- Purpose: end wheel that guides and tensions the rubber track of a 160 kg mower.
- Datum: the axle's centre and the track's middle plane.
- Track: its inner face runs 78 mm from the axle. Two rows of guide lugs, 24 mm high, leave about 25 mm between them at the root and more at the tips.
- Axle: 20 mm, with two sealed 6204 bearings (47 mm outside, 14 mm wide). Their inner rings are held 19.8 mm apart and the set is 47.8 mm long.
- Beam legs on either side: inner faces 88 mm apart.
- Load: 2,700 N radial at worst, from half the machine's weight and both runs of the track at peak pull.
- Speed about 120 rpm, in mud and grit.
- Quantity: 2,000 a year.

At 2,000 a year a sand casting in iron pays for its pattern, and only the bearing seats, the hub's ends and the tread need turning.

The rim is 156 mm across and 22 mm wide, which leaves about 1.4 mm to the lugs on each side. It thins to a 7 mm web in the middle plane, so the mould parts there and both halves draw.

Five holes of 24 mm on a 50 mm radius take out about 0.1 kg. The strips between them are 34 mm wide. If one strip carried the whole 2,700 N, it would see 2,700 / (34 × 7) = 11 MPa.

The hub is 60 mm across, with 6.5 mm of iron round each bearing. The seats are bored 0.02 mm under 47 mm for a press fit. A shoulder 19.8 mm wide between them matches the spacing of the inner rings.

CAD program (CadQuery, mm):

```python
"""Idler."""

import cadquery as cq

IDLER_R = 78
RIM_W = 22
IDLER_HOLES, IDLER_HOLE_D, IDLER_HOLE_R = 5, 24, 50
WHEEL_BEARING = (20, 47, 14)  # 6204
SPACER_L = 19.8
WHEEL_HUB_R = 30
WHEEL_GRIP, WHEEL_BORE = 12, 40
WHEEL_HUB_L = SPACER_L + 2 * WHEEL_BEARING[2]
SEAT_FIT = 0.02


def wheel_bore():
    """Two seats for 6204 bearings with a shoulder between them, from +z to -z."""
    seat, half = (WHEEL_BEARING[1] - SEAT_FIT) / 2, WHEEL_HUB_L / 2
    upper = [(seat + 0.5, half), (seat, half - 0.5), (seat, SPACER_L / 2), (WHEEL_BORE / 2, SPACER_L / 2)]
    return upper + [(r, -z) for r, z in upper[::-1]]


def wheel_grip():
    """The hub's turned end, from its face to the cast part."""
    half = WHEEL_HUB_L / 2
    return [(WHEEL_HUB_R - 0.5, half), (WHEEL_HUB_R, half - 0.5), (WHEEL_HUB_R, half - WHEEL_GRIP), (WHEEL_HUB_R + 2.3, half - WHEEL_GRIP)]


def wheel_flank(radius):
    """The web and the rim's side as cast, from the hub outward."""
    return [(WHEEL_HUB_R + 2.5, 3.5), (radius - 8, 3.5), (radius - 7, RIM_W / 2)]


def wheel_tread(radius):
    return [(radius - 1, RIM_W / 2), (radius, RIM_W / 2 - 1)]


def lightening_holes():
    r = IDLER_HOLE_D / 2
    core = (
        cq.Workplane("XZ")
        .polyline([(0, -10), (r + 0.5, -10), (r, 0), (r + 0.5, 10), (0, 10)])
        .close()
        .revolve(360, (0, 0, 0), (0, 1, 0))
        .val()
    )
    return (
        cq.Workplane("XY")
        .polarArray(IDLER_HOLE_R, 0, 360, IDLER_HOLES)
        .eachpoint(lambda loc: core.moved(loc))
    )


def circles(*radii):
    """Picks the round edges of the given radii."""
    return lambda e: any(abs(e.radius() - r) < 0.01 for r in radii)


radius = IDLER_R

upper = wheel_grip() + wheel_flank(radius) + wheel_tread(radius)
part = (
    cq.Workplane("XZ")
    .polyline(upper + [(r, -z) for r, z in upper[::-1]] + wheel_bore()[::-1])
    .close()
    .revolve(360, (0, 0, 0), (0, 1, 0))
)
# web to hub and rim, then the rim's inner edges
part = part.edges("%CIRCLE").filter(circles(WHEEL_HUB_R + 2.5, radius - 8)).fillet(3)
part = part.edges("%CIRCLE").filter(circles(radius - 7)).fillet(1.5)

result = part.cut(lightening_holes())
```
